The upper end of a small air cylinder needs a closure that seals a 26 mm bore with a 24 x 1 O-ring. Its underside, z = 0, lies on a flat steel disc of 25.9 mm, and a standard 26 x 1.2 mm circlip holds it from above, in a groove whose upper face is at z = 3.4 mm; everything above that groove must stay free for a mounting spigot. Air at a proof pressure of 0.9 MPa pushes it against the circlip with 478 N, shops run from -10 to 60 °C, and 3,000 cylinders are built a year.

Pushed up, the circlip's underside is at z = 2.2. The plug is 2 mm thick, which leaves 0.2 mm so that the clip always snaps in.

As a plate supported at its edge, with 0.9 MPa on a 13 mm radius, it sees 1.24 x 0.9 x 13² / 2² = 47 MPa. That is well within 6061-T6, so aluminium is strong enough. It is turned from bar and anodised.

The seal lies in an open step instead of a groove: 24.4 mm across and 1.3 mm high, with the steel disc as its lower wall. That leaves 0.8 mm of radial room for the 1 mm cord, a 20% squeeze, and the ring slips on from below without stretching over a rim. The rim above is 25.9 mm, so the plug drops into the bore with 0.1 mm of play.

The part in FreeCAD (millimetres):

```python
"""Head plug. Its seal lies in a step, on the latch disc, which is the flat steel disc under the plug."""

import FreeCAD as App
import Part
from FreeCAD import Vector

HEIGHT = 52
CLEAR = 0.1  # play of a piece that only drops in
WIDE_CLEAR = 0.2  # play of a soft piece, or of a stack of turned ones
EDGE = 0.3  # lead-in chamfer, 45 degrees
STEP_SEAL_DEPTH = 0.8  # radial room of the 1 mm cords: 20% squeeze
STEP_SEAL_L = 1.3
HEAD_D = 26  # takes latch disc and plug, and registers an adapter
HEAD_L = 6.2  # depth of that bore
CLIP_SINK = 2
CLIP_GROOVE_W = 1.3
LATCH_FLANGE_T = 0.8
HEAD_SEAL_STEP_D = HEAD_D - 2 * STEP_SEAL_DEPTH
CLIP_T = 1.2  # DIN 472, 26 x 1.2
LATCH_Z = HEIGHT - HEAD_L
PLUG_Z = LATCH_Z + LATCH_FLANGE_T
CLIP_Z = HEIGHT - CLIP_SINK - CLIP_GROOVE_W
PLUG_T = CLIP_Z + CLIP_GROOVE_W - CLIP_T - WIDE_CLEAR - PLUG_Z

plug = Part.makeCylinder(HEAD_SEAL_STEP_D / 2, STEP_SEAL_L)
plug = plug.fuse(Part.makeCylinder((HEAD_D - CLEAR) / 2, PLUG_T - STEP_SEAL_L, Vector(0, 0, STEP_SEAL_L))).removeSplitter()
plug = plug.makeChamfer(EDGE, [e for e in plug.Edges if abs(e.CenterOfMass.z) < 1e-4])

result = plug
Part.show(result)
```
